Room light passes through the white plastic shell of a gel imager and could creep into its dark chamber round the drawer opening. A seal must stop it there, between a black plastic throat and the chamber's steel front. The throat ends in a flat face 3 mm wide that surrounds an opening 275 mm wide and 90 mm high. The opening's two upper corners are cut off by 12 mm across and 15.5 mm down. The steel lies 2 mm behind that face, and its own opening is 0.5 mm larger all round. The shell's edge runs 3.4 mm outside the throat's opening. Four M4 screws pull throat and steel together and stay tight for the instrument's life; nothing slides on the seal. Blots are exposed for minutes, so no gap is allowed anywhere. 1,500 a year, used at 10 to 28 °C.

A fixed 2 mm gap that must stay dark all round wants a compressible ring in one piece, so it is die-cut from black open-cell foam with an adhesive back. A cut frame has no butt joint for light to find.

The foam is 3 mm thick and is squeezed by a third, which takes up unevenness in a moulded face and a bent sheet. It is 3 mm wide, the full width of the throat's face. Of that, 2.5 mm bears on the steel, whose opening is slightly larger. A web as wide as it is thick also survives the die and handling.

Since screws hold the joint, the foam needn't be especially soft. Foam of 20 kPa at a quarter's squeeze pushes here with a little over 720 x 2.5 mm² x 0.02 MPa = 36 N, or 9 N a screw. The adhesive holds it on the throat until the screws are in.

The part in OpenSCAD (millimetres):

```openscad
// Throat seal. Between the throat's end face and the chamber's steel front; it shuts out the light that comes through the white shell.

$fn = 96;

WALL = 3;
THROAT_SEAL_T = 3;
APERTURE = [[137.5, 40], [137.5, 114.5], [125.5, 130]];  // the throat's opening; x from its middle, y up from the table
APERTURE_R = 4;
eps = 0.01;

module outline(points, r, grow = 0) {
    mirrored = [for (i = [len(points) - 1 : -1 : 0]) [-points[i][0], points[i][1]]];
    offset(r = r + grow)
        offset(delta = -r)
            polygon(concat(points, mirrored));
}

module aperture(grow = 0) {
    outline(APERTURE, APERTURE_R, grow);
}

module seal() {
    difference() {
        linear_extrude(THROAT_SEAL_T)
            aperture(WALL);
        translate([0, 0, -eps])
            linear_extrude(THROAT_SEAL_T + 2 * eps)
                aperture();
    }
}

seal();
```
